On top of a driverless truck, 2.2 m up, sits a housing for navigation sensors, and this part is its wall round both sides and the rear. It surrounds a base plate 10 mm thick and 371.5 mm wide, whose sides run straight back to about 119 mm and then turn in at 45° to a rear edge at 247.75 mm, both from the housing's front, with rear corners of 57.75 mm radius. M4 threads sit in the plate's edges 5.5 mm above its underside, one in each side at 50 mm from the front and one in the middle of the rear. The roof is 138 mm above that underside and falls to 74 mm along both sides, starting 92 mm from the centreline. A camera looks out to the rear through two 24 mm lenses on the centreline, at 55 and 98 mm height; the cover must lift off upwards. We build 100 a year.

One strip of 2 mm DC01 makes the whole wall, so there's no seam to weld at the back. It's laser-cut flat with every hole, bent 45° at each side and rolled to 60 mm outside radius at the rear corners. It stands 0.25 mm off the base plate all round, which lets it drop over and lift away.

The top edge follows the roof. It runs at 74 mm along the sides, climbs along the slanted faces and reaches 138 mm at the rear. The roof can then be welded on along its whole edge.

The camera's window is one upright slot, 100 × 40 mm, centred at 76 mm. It leaves 17 mm below the lower lens and 16 mm above the upper one. Three 4.5 mm holes take the screws into the plate's edges, so no flange is needed.

The model, in CadQuery:

```python
"""Head cover. The wall round the sides and the rear; it rises along both slanted faces to carry the roof."""

from math import pi, sqrt, tan
import cadquery as cq

HEAD_HALF = 188
HEAD_L = 250
HEAD_EAVES = 74
HEAD_H = 140
HEAD_WALL = 2
HEAD_SIDE = 120
HEAD_RIDGE = 92
HEAD_R = 60
HEAD_REAR, ROOF_Z = HEAD_HALF + HEAD_SIDE - HEAD_L, HEAD_H - HEAD_WALL
HEAD_SCREWS = [((HEAD_HALF, 50, 5.5), (1, 0, 0)), ((-HEAD_HALF, 50, 5.5), (-1, 0, 0)), ((0, HEAD_L, 5.5), (0, 1, 0))]
CLEAR = {3: 3.4, 4: 4.5, 5: 5.5, 6: 6.6, 8: 9, 10: 11, 12: 13.5, 16: 17.5}
SIDES = (1, -1)


def both_halves(half):
    return half + [(-p[0], *p[1:]) for p in reversed(half)]


def block(inset, knee_r, rear_r):
    """The head's full plan, drawn in by inset at the sides and the rear."""
    shift = inset * tan(pi / 8)
    half = [(HEAD_HALF - inset, 0), (HEAD_HALF - inset, HEAD_SIDE - shift), (HEAD_REAR - shift, HEAD_L - inset)]
    return (
        cq.Workplane("XY")
        .polyline(both_halves(half))
        .close()
        .extrude(ROOF_Z)
        .edges("|Z").edges(">>Y[-2]").fillet(knee_r)
        .edges("|Z").edges(">Y").fillet(rear_r)
    )


cover = block(0, 2 * HEAD_WALL, HEAD_R).cut(block(HEAD_WALL, HEAD_WALL, HEAD_R - HEAD_WALL))

knee = (HEAD_HALF - HEAD_RIDGE) * sqrt(2) + 2
for s in SIDES:
    slant = cq.Plane(origin=(s * HEAD_HALF, HEAD_SIDE, 0), xDir=(-s, 1, 0), normal=(1, s, 0))
    cover = cover.cut(
        cq.Workplane(slant)
        .polyline([(-HEAD_SIDE, HEAD_EAVES), (3, HEAD_EAVES), (knee, ROOF_Z), (-HEAD_SIDE, ROOF_Z)])
        .close()
        .extrude(HEAD_SIDE, both=True)
    )

# the camera's window
cover = cover.cut(cq.Workplane("XZ", origin=(0, HEAD_L, 76)).slot2D(100, 40, 90).extrude(HEAD_WALL))

for point, way in HEAD_SCREWS:
    cover = cover.cut(cq.Workplane(cq.Plane(origin=point, normal=way)).circle(CLEAR[4] / 2).extrude(-HEAD_WALL))

result = cover
```
